In a floor robot, two slotted bumper tabs slide and two small levers swing, each held down by a screw. A part is needed between screw and moving piece, so that the screw can be tight while the piece stays free.

Requirements:
- Screw: thread-forming, 2.6 x 10, head about 4.9 across, into a plastic boss.
- Tab: ABS, 3 thick, with a slot 5.7 wide and 9.44 long. It must travel 4.
- Lever: acetal, hub 3.3 high, bore 5.7. It swings 7 degrees.
- Neither piece may lift off.
- Load: about 1 N from springs. The tabs also end their travel here when a 1.8 kg robot hits furniture at 0.25 m/s.
- One design for all four places: 400,000 a year.

The screw has to clamp something other than the moving piece. This sleeve stands on the boss and takes the clamping force, and the tab or lever runs round it.

- **Length under the flange:** 3.6 mm, which leaves 0.6 over the 3 mm tab and 0.3 over the lever's hub.
- **Diameter:** 5.4 mm, so both the slot and the bore have 0.3 mm of play. In the 9.44 mm slot it gives 4.04 mm of travel, and a smooth round face as the stop instead of a thread.
- **Flange:** 9 mm across and 1 mm thick. It overlaps each side of the slot by 1.65 mm.
- **Bore:** 2.9 mm, clear of the 2.6 screw.

PA6 is tough under the repeated knocks and slides well on ABS and acetal. At 400,000 a year it is injection moulded. A 0.3 mm chamfer at the lower end leads it into the slot.

The model, in CadQuery:

```python
"""Sleeve."""

import cadquery as cq

CLEAR_D = 2.9
LEAD_IN = 0.3
TAB_T = 3
SLEEVE_D = 5.4
SLEEVE_L = TAB_T + 0.6
SLEEVE_FLANGE_D = 9
SLEEVE_FLANGE_T = 1

top = SLEEVE_L + SLEEVE_FLANGE_T
sleeve = (
    cq.Workplane("XZ")
    .polyline([
        (CLEAR_D / 2, 0),
        (SLEEVE_D / 2 - LEAD_IN, 0),
        (SLEEVE_D / 2, LEAD_IN),
        (SLEEVE_D / 2, SLEEVE_L),
        (SLEEVE_FLANGE_D / 2, SLEEVE_L),
        (SLEEVE_FLANGE_D / 2, top),
        (CLEAR_D / 2, top),
    ])
    .close()
    .revolve(360, (0, 0, 0), (0, 1, 0))
)

result = sleeve
```
